Under the 2 mm deck of a disc-copying machine, a support must carry a swinging column's bearing housing to two upright bulkheads, with 35 N of weight and 5 N m of tilt in any direction. From the column's axis at the deck's underside (x right, y rear), the bulkhead faces are at y = −120 and 180 mm, with M4 screws at x = ±61, 13 mm down; the housing has a 64 mm body with a 92 mm flange, four M5 screws on a 39.5 mm radius at 39° and every 90° on, and 6 mm pins on that radius at 275.6° and 342.4°. It also holds a home switch on a face at x = 48 (M3 at y = −55.5 and −63.5, 31.8 mm down) and a cable guide on a face at x = −50 (M3 at y = ±62, 11 and 22 mm down), clears a 9.5 mm screw head at (36.5, 136) and stays above a belt running 33 mm down; 200 a year.

A channel open downward does the whole job in one folded piece of 2 mm galvanised steel. Its 100 mm top lies between deck and housing flange, so the M5 screws clamp all three. Its flanks offer the faces for switch and cable guide.

The flanks are 28 mm deep, which leaves 5 mm over the belt. One small tab reaches lower for the home switch, beside the belt's path. At each end the flanks turn outward into tabs with pressed-in M4 nuts, so the bulkheads are screwed on from outside.

The 64.4 mm hole for the housing makes the weakest section, with a second moment of about 14,000 mm⁴. Even with that section all along, 5 N m front to rear turns the axis by only about 0.00005 rad. An open channel twists easily, so against sideways tilt it relies on the deck bolted over it. A 10.5 mm hole lets the neighbouring screw head bear on the deck itself.

CAD program (build123d, mm):

```python
"""Column beam. It leads the column's weight and tilt to the bulkheads, so that full disc bins on the deck don't lean it.
z counts up from the table; the deck's underside is at z = 99."""

import math
from build123d import *

CUT = Mode.SUBTRACT


def polar(radius, azimuth, about=(0, 0)):
    return about[0] + radius * math.cos(math.radians(azimuth)), about[1] + radius * math.sin(math.radians(azimuth))


def grid(us, vs):
    return [(u, v) for u in us for v in vs]


def pair(half, middle=0):
    return middle - half, middle + half


CLEAR = {2.5: 2.9, 3: 3.4, 3.5: 4, 4: 4.5, 5: 5.5}
CLINCH_HOLE = {3: 4.2, 4: 5.4}
DECK_T = 2
DECK_Z = 101
RIM = DECK_Z - DECK_T
BULKHEAD_Y = (-120, 180)
BEAM_T, BEAM_HALF, BEAM_LOW, BEAM_END, BEAM_SCREWS = 2, 50, 71, 71, grid(pair(61), [86])
BIN_FIRST = 255
BIN_STEP = 52
AZIMUTHS = [BIN_FIRST + k * BIN_STEP for k in range(4)]
POSTS = [polar(183, a + BIN_STEP / 2) for a in AZIMUTHS[:3]] + [polar(93, a) for a in AZIMUTHS[1:3]] + [polar(141, a) for a in (AZIMUTHS[0] - 24, AZIMUTHS[3] + 24)]
SWING = (179, 439)
STOP_PAST = 5
HOUSING_D = 64
BOLT_R, BUFFER_D, STOP_PIN_D = 39.5, 10, 6
HOUSING_SCREWS = [polar(BOLT_R, sum(SWING) / 2 + 90 * k) for k in range(4)]
STOP_SHIFT = STOP_PAST + math.degrees(2 * math.asin((BUFFER_D + STOP_PIN_D) / 4 / BOLT_R))
BUFFERS = [polar(BOLT_R, SWING[0] + 180 - STOP_SHIFT), polar(BOLT_R, SWING[1] + 180 + STOP_SHIFT)]
PULLEY_Z = 57.5
BRACKET_T = 1.5
FLAG_Z = PULLEY_Z - BRACKET_T / 2
SENSOR_HOLES = grid((6, 14), [10.5])
SWITCH_Y = -49.5
SWITCH_SCREWS = [(SWITCH_Y - y, FLAG_Z + z) for y, z in SENSOR_HOLES]
LEG_SCREWS = grid(pair(62), (77, 88))


def plane_x(x):
    return Plane.YZ.offset(x)


def plane_y(y):
    return Plane.XZ.offset(-y)


def plane_z(z):
    return Plane.XY.offset(z)


def block(xs, ys, zs, mode=Mode.ADD):
    with Locations((min(xs), min(ys), min(zs))):
        Box(*(max(s) - min(s) for s in (xs, ys, zs)), align=Align.MIN, mode=mode)


def rounds(plane, spots, d, length, mode=Mode.ADD):
    """Round bosses that rise from the plane, or sink behind it."""
    with Locations(*[plane.location * Pos(u, v, length / 2) for u, v in spots]):
        Cylinder(d / 2, abs(length), mode=mode)


def holes(plane, spots, d, depth=None):
    """Holes from the plane; without a depth they pierce a sheet that lies on either side of it."""
    rounds(plane if depth else plane.offset(-2.5), spots, d, depth or 5, CUT)


def folded(line, t):
    """The section of a sheet that lies to the left of the line, with an inside radius of its thickness."""
    points = [Vector(*p) for p in line]
    left = [Vector(a.Y - b.Y, b.X - a.X).normalized() for a, b in zip(points, points[1:])]
    other = [p + (m + n) * (t / (1 + m.dot(n))) for p, m, n in zip(points, left[:1] + left, left + left[-1:])]
    with BuildSketch() as section:
        Polygon(*points, *other[::-1], align=None)
        for k in range(1, len(points) - 1):
            outer, inner = (points[k], other[k])[::1 if left[k - 1].cross(left[k]).Z > 0 else -1]
            fillet(section.vertices().sort_by_distance(outer)[0], 2 * t)
            fillet(section.vertices().sort_by_distance(inner)[0], t)
    return section.sketch


def fold(axis, line, t, span):
    """A folded strip that runs along the axis; the line is in the two other coordinates."""
    plane = {"x": plane_x(min(span)), "y": plane_y(max(span)), "z": plane_z(min(span))}[axis]
    extrude(plane * folded(line, t), amount=max(span) - min(span), dir=plane.z_dir)


(front, rear), inner, bend = BULKHEAD_Y, BEAM_HALF - BEAM_T, 2 * BEAM_T
with BuildPart() as part:
    fold("y", [(BEAM_HALF, BEAM_LOW), (BEAM_HALF, RIM), (0, RIM)], BEAM_T, (front + bend + 1, rear - bend - 1))
    for tab in ([(inner, front + 10), (inner, front), (BEAM_END, front)], [(BEAM_END, rear), (inner, rear), (inner, rear - 10)]):
        fold("z", tab, BEAM_T, (BEAM_LOW, RIM - bend - 2))
    mirror(about=Plane.YZ)
    for y in BULKHEAD_Y:
        holes(plane_y(y), BEAM_SCREWS, CLINCH_HOLE[4])
    block((inner, BEAM_HALF), pair(10, SWITCH_Y - 10), (FLAG_Z + 5, BEAM_LOW))  # a tab for the home switch
    holes(plane_x(BEAM_HALF), SWITCH_SCREWS, CLINCH_HOLE[3])
    holes(plane_x(-BEAM_HALF), LEG_SCREWS, CLINCH_HOLE[3])
    holes(plane_z(RIM), [(0, 0)], HOUSING_D + 0.4)
    holes(plane_z(RIM), HOUSING_SCREWS, CLEAR[5])
    holes(plane_z(RIM), BUFFERS, STOP_PIN_D + 0.6)
    holes(plane_z(RIM), POSTS[-1:], 10.5)

result = part.part
```
